Before earthing a cable, the operator looks at three flashing lamps to see whether it is live. We need the case that holds their circuit board in the front of each switchgear panel. Eight a row, 1,200 a year.

- Panel front: 2 mm sheet, painted, with a cut-out 68 mm wide and 34 mm high. The case goes in from the front and should need no tools.
- Board: 62 × 28 × 1.6 mm, put in from behind. Its front belongs 5 mm behind the sheet's front face. Parts and plug need 15 mm behind it.
- On the board, from its middle: lamps at x -20, 0 and 20, 8 mm up; a test socket for each phase 8 mm below the middle. All are up to 5 mm across and must be reached or seen from the front.
- Other instruments leave 45 mm to each side of the cut-out's middle.

The signals are microamperes. Rooms are indoors, -5 to 40 °C.

The case is a box open at the back, with a bezel in front, moulded in one piece. PC-ABS V0 insulates, is tough enough for snap barbs and doesn't feed a fire among the wiring.

The body measures 67.8 × 33.8 mm, 0.1 mm less than the cut-out on each side. The 74 × 39 mm bezel hides the edge. Two barbs, above and below, ride through and lap the sheet's rear by 0.5 mm. They measure 35 mm across, 1 mm more than the cut-out; on solid walls so close behind the bezel nothing would give, and the case couldn't be pushed in. So each barb stands on a tongue 8 mm wide, cut free by 1 mm slots along both sides and across its front end, and rooted 18 mm behind the bezel; it bends the 0.5 mm at a strain under 1%. Two slides in the mould form the barbs and the slots. The barbs catch 2.3 mm behind the bezel, not 2 mm, to leave room for the sheet's paint.

The case goes into the sheet before its board goes into the case. The board's edges lie within 0.5 mm of the tongues, and a board bonded off the middle could keep them from bending.

Two ledges inside end 5 mm behind the bezel's back, and the board is bonded on them. The body is 24 mm deep, so its walls reach past the board's parts and plug.

Six 5.3 mm holes show the lamps and open the sockets. A shallow groove across the front separates the two rows. The body's walls thin from 2.5 mm in front to 2 mm at the back, with 0.5° of draft on each face; the bezel has 1°.

CAD program (build123d, mm):

```python
"""Voltage indicator. Case with three lamp windows over three phase sockets; the board is bonded on its two ledges."""

from build123d import *

SHEET = 2  # thickness of the panel front
CATCH = SHEET + 0.3  # from the bezel to the barbs; leaves room for the sheet's paint
TONGUE_W, TONGUE_ROOT, SLOT = 8, 18, 1  # each barb stands on a tongue, rooted that far behind the bezel
WALL, DRAFT = 2.5, 1  # of mouldings
INDICATOR_W, INDICATOR_H, INDICATOR_X, INDICATOR_ROW = 68, 34, (-20, 0, 20), 8
INDICATOR_D = 24
BOARD_W = 62
BOARD_IN = 5
CUT = Mode.SUBTRACT
UP = (Align.CENTER, Align.CENTER, Align.MIN)
BEHIND = Plane.XY.rotated((180, 0, 0))


def side(x):
    return Plane.YZ.offset(x)


def pads(w, h, *places, r=0, mode=Mode.ADD):
    with Locations(*(places or [(0, 0)])):
        RectangleRounded(w, h, r, mode=mode) if r else Rectangle(w, h, mode=mode)


def outline(points, r=0, mode=Mode.ADD):
    """A polygon with its corners rounded; a third number is that corner's own radius or, if negative, its chamfer."""
    face = Face(Wire.make_polygon([Vector(*p[:2]) for p in points]))
    radii = [p[2] if len(p) > 2 else r for p in points]
    for radius in sorted(set(radii) - {0}):
        corners = [Vector(*p[:2]) for p, own in zip(points, radii) if own == radius]
        vertices = [v for v in face.vertices() if Vector(v) in corners]
        face = face.fillet_2d(radius, vertices) if radius > 0 else face.chamfer_2d(-radius, -radius, vertices)
    add(face if face.normal_at().Z > 0 else -face, mode=mode)


def block(x0, x1, y0, y1, z0, z1, mode=Mode.ADD):
    with Locations(((x0 + x1) / 2, (y0 + y1) / 2, (z0 + z1) / 2)):
        Box(abs(x1 - x0), abs(y1 - y0), abs(z1 - z0), mode=mode)


def peg(d, z0, z1, *places, mode=Mode.ADD):
    """Round, along z, at places (x, y)."""
    with Locations(*[(x, y, z0) for x, y in places or [(0, 0)]]):
        Cylinder(d / 2, z1 - z0, align=UP, mode=mode)


def drill(d, z0, z1, *places):
    peg(d, z0, z1, *places, mode=CUT)


def clips(edge):
    with BuildSketch(side(0), mode=Mode.PRIVATE) as barbs:
        for s in (-1, 1):
            outline([(s * (edge - 1), -CATCH), (s * (edge + 0.5), -CATCH), (s * (edge - 1), -CATCH - 8)])
    extrude(barbs.sketch, amount=2, both=True)


w, h = INDICATOR_W - 0.2, INDICATOR_H - 0.2
with BuildPart() as indicator:
    with BuildSketch():
        RectangleRounded(74, 39, 2)
    extrude(amount=5, taper=DRAFT)
    with BuildSketch(BEHIND):
        RectangleRounded(w, h, 2)
    extrude(amount=INDICATOR_D, taper=DRAFT / 2)
    clips(INDICATOR_H / 2)
    with BuildSketch(BEHIND.offset(WALL - 5)):
        RectangleRounded(w - 2 * WALL, h - 2 * WALL, 1)
    extrude(amount=INDICATOR_D + 5, taper=-DRAFT / 2, mode=CUT)
    with BuildSketch(Plane.XZ):  # slots that free both tongues, along their sides and across their front ends
        pads(SLOT, TONGUE_ROOT - CATCH + SLOT, *[(s * (TONGUE_W + SLOT) / 2, (SLOT - CATCH - TONGUE_ROOT) / 2) for s in (-1, 1)], r=0.4)
        pads(TONGUE_W + SLOT, SLOT, (0, SLOT / 2 - CATCH))
    extrude(amount=h, both=True, mode=CUT)
    with BuildSketch(BEHIND.offset(WALL - 5)):
        pads(3, 12, (0.2 - BOARD_W / 2, 0), (BOARD_W / 2 - 0.2, 0))
    extrude(amount=BOARD_IN + 5 - WALL, taper=DRAFT)
    drill(5.3, 0, 5, *[(x, s * INDICATOR_ROW) for x in INDICATOR_X for s in (-1, 1)])
    block(-w / 2, w / 2, -0.5, 0.5, 4.5, 5, CUT)

result = indicator.part
```
